We need the moving ram of a hand-pumped hydraulic jack that pushes a test platen upwards. Heights count from the cylinder's floor, on which the ram stands when down.

- Cylinder: 38 mm bore, at full size from 4.4 mm up. Three 5 mm oil ports open in the floor, two of them centred 15 mm from the axis.
- Cap: guides the ram in a 33 mm bore from 140 to 170 mm, and carries a rubber rod seal.
- Platen: with the ram down, its 19.95 mm neck, chamfered 0.5 mm at the end, ends at 164 mm and its underside lies at 184 mm. An M10 stud, 12.5 mm long, projects below the neck. The neck's end carries the load.

Worst load is 57 kN, at 50 MPa of oil. Travel must be at least 100 mm, stopped by the cap. Rising takes many small steps; springs pull the ram back, so drag must stay low. 150 a year.

The cap's 33 mm bore sets the rod and the 38 mm cylinder sets the piston, each with 0.1 mm play. The piston is 30 mm long, so its shoulder meets the cap after 110 mm.

A flat bottom would close the oil ports. A 32 mm dish, 1 mm deep, leaves a narrow rim to stand on and lets oil in at once. The seal groove starts at 5 mm, just above where the bore reaches full size. It takes a 3 mm O-ring at 13% squeeze, for low drag, and a backing ring against extrusion.

On top, a 20 mm bore 14 mm deep takes the platen's neck, with an M10 thread below it. The neck lands on about 204 mm² of floor: 57 kN gives 280 MPa, which 42CrMo4 carries.

Turned and ground, then hard chromed, because the rod runs through a rubber seal and stands in grit.

The model, in FreeCAD:

```python
"""Ram."""

from math import radians, tan
import FreeCAD as App
import Part
from FreeCAD import Vector

SLIP = 0.1
BORE = 38
RAM_D = 33
RAM_L = 178
RAM_DISH = 32
PISTON_L = 30
RAM_GROOVE = (32.8, 5, 10.2)  # squeezes the seal 13%, so that the springs overcome its drag
NECK_D = 20
NECK_IN = 14
STUD_D = 10
RAM_HOLE = dict(d=8.5, depth=17.5, tap=STUD_D, tap_depth=15)


def drill_point(d):
    """Length of a 118 degree point."""
    return d / 2 / tan(radians(59))


def turn(*outline):
    """Revolves an outline of (diameter, z) about the z axis."""
    points = [Vector(d / 2, 0, z) for d, z in outline]
    face = Part.Face(Part.makePolygon(points + points[:1]))
    return face.revolve(Vector(0, 0, 0), Vector(0, 0, 1), 360)


def drill(top, d, depth, tap, tap_depth):
    """Drilled hole with its point; thread at the major diameter."""
    return turn((0, top), (tap, top), (tap, top - tap_depth), (d, top - tap_depth),
                (d, top - depth), (0, top - depth - drill_point(d)))


piston, rod = BORE - SLIP, RAM_D - SLIP
piece = turn((0, 1), (RAM_DISH, 1), (RAM_DISH, 0), (piston - 2, 0), (piston, 1), (piston, PISTON_L), (rod, PISTON_L),
             (rod, RAM_L - 2), (rod - 2, RAM_L), (0, RAM_L))

groove_d, low, high = RAM_GROOVE
groove = Part.makeCylinder(BORE, high - low, Vector(0, 0, low)).cut(
    Part.makeCylinder(groove_d / 2, high - low, Vector(0, 0, low)))
neck = Part.makeCylinder(NECK_D / 2, NECK_IN, Vector(0, 0, RAM_L - NECK_IN))

result = piece.cut(groove).cut(neck).cut(drill(RAM_L - NECK_IN, **RAM_HOLE))
Part.show(result)
```
